A small drone has a sensor head raised above its back. This part joins the two and lets infrared echoes in from four sides. Positions are (x, y) from the midpoint between the two fixing screws, with the nose toward -y.

- It fills the 7.6 mm between the back's pedestal and the head's flat foot. The pedestal's top is 19.4 mm wide. Its rear part, from about y = 6 back, rises 2.1 mm higher round a pocket for this part, 16 mm wide at the bottom, 15.8 mm wide at the mouth, and ending at y = 11.5.
- Two 1.7 mm screws come up from the pedestal at (0, -6) and (0, 6) into the head. Round each, the head has a locating spigot 3.4 mm across and 0.4 mm high.
- A stub 2.8 mm across and 2.1 mm high stands on the pedestal at (0, 0).
- A cross-shaped light guide lies directly under the head: arms 2.6 mm wide and 1.2 mm thick, crossing at (-3.9, 0), ending at x = -6.4 and 5, y = -6.5 and 8.5. Its stem, 3 mm across under the arms and 2.6 mm at its lower end, goes down through this part. The ends need shade from stray light.
- Four thin wires pass at (4.2, -5.6).
- 60,000 a year.

The neck is a cup with its open side down, injection moulded in ABS with walls of about 1.2 mm. The hollow clears the pedestal's stub, and the part draws straight from the core.

Its foot measures 15.6 x 22.8 mm, and the sides lean in toward the head. The pedestal's pocket is narrowest at its mouth, 15.8 mm, so the foot has 0.1 mm a side on its way in and 0.2 mm a side at the bottom. A foot 15.8 mm wide would still have 0.1 mm a side at the bottom, but no play in the mouth, and could jam. Two bosses, bored 2 mm, carry the clamping load from pedestal to head. Shallow sockets at their tops take the spigots, so the head is located before the screws bite.

Four channels in the top, 2.8 mm wide and 1.3 mm deep, hold the light guide. They run right out through the sides, past the guide's ends, and that extra length shades them. The hollow stops 1 mm short of the channels, which gives them floors and walls of their own. A 3.2 mm hole at the crossing passes the stem, and an opening of 2.8 x 6 mm passes the wires.

The part in CadQuery (millimetres):

```python
"""Turret neck. The midpoint between the fixing screws lies at x = 0, y = -7, and the foot at z = 56.4."""

import math
import cadquery as cq

WALL = 1.2
CORE_DRAFT = math.tan(math.radians(0.6))  # bosses, ribs and bores
BIG_CLEAR = 2.0
STEP_TOP = 56.4
NECK_HALF, NECK_Y, NECK_TOP = 7.9, (-18.6, 4.4), 64
FOOT_PLAY = 0.1  # a side, in the mouth of the pedestal's pocket
TURRET_SCREWS, TURRET_LEAD, TURRET_SPIGOT_D, TURRET_SPIGOT_H = (-13, -1), (4.2, -12.6), 3.4, 0.4
RECEIVER = (-3.9, -7)
GUIDE_W = 2.6
GUIDE_T = 1.2


def stack(*levels):
    """A solid through the neck's outline at levels (height, inset)."""
    sections = [
        cq.Sketch()
        .rect(2 * (NECK_HALF - inset), NECK_Y[1] - NECK_Y[0] - 2 * inset)
        .vertices()
        .fillet(max(1 - inset, 0.3))
        .moved(cq.Location(cq.Vector(0, sum(NECK_Y) / 2, height)))
        for height, inset in levels
    ]
    return cq.Workplane("XY").placeSketch(*sections).loft(ruled=True)


def bosses(d, root, tip):
    """A boss or a core pin at each turret screw, d across at its tip."""
    height = abs(tip - root)
    cone = cq.Solid.makeCone(
        d / 2 + CORE_DRAFT * height,
        d / 2,
        height,
        cq.Vector(0, 0, root),
        cq.Vector(0, 0, math.copysign(1, tip - root)),
    )
    return cq.Workplane("XY").pushPoints([(0, y) for y in TURRET_SCREWS]).eachpoint(lambda loc: cone.moved(loc))


def guide_channels(wall=0.0):  # their mouths lie in the head's shadow
    """They open under the turret's head on all four sides; their length shades the guide from the light that the nose and the blades throw back."""
    x, y = RECEIVER
    width = GUIDE_W + 2 * (0.1 + wall)
    floor = NECK_TOP - GUIDE_T - 0.1 - wall
    height = NECK_TOP + 1 - floor
    across = cq.Workplane("XY", origin=(0, y, floor)).rect(24, width).extrude(height)
    along = cq.Workplane("XY", origin=(x, -7, floor)).rect(width, 34).extrude(height)
    return across.union(along)


turret_lead_hole = (
    cq.Workplane("XY", origin=(TURRET_LEAD[0] - 0.1, TURRET_LEAD[1], NECK_TOP - 2))
    .rect(2.8, 6)
    .extrude(4.1)
    .edges("|Z")
    .fillet(1)
)
receiver_hole = cq.Workplane("XY", origin=(*RECEIVER, NECK_TOP - 3)).circle((GUIDE_W + 0.6) / 2).extrude(3)

hollow = stack((STEP_TOP, WALL + FOOT_PLAY), (NECK_TOP - WALL, WALL + 0.75)).cut(guide_channels(1))

neck = (
    stack((STEP_TOP, FOOT_PLAY), (NECK_TOP - 0.4, 0.85), (NECK_TOP, 1.25))
    .cut(hollow)
    .union(bosses(BIG_CLEAR + 2.1, NECK_TOP - 0.5, STEP_TOP))
    .cut(bosses(BIG_CLEAR, STEP_TOP, NECK_TOP))
    .cut(turret_lead_hole)
    .cut(bosses(TURRET_SPIGOT_D + 0.25, NECK_TOP, NECK_TOP - TURRET_SPIGOT_H))
    .cut(guide_channels())
    .cut(receiver_hole)
)

result = neck
```
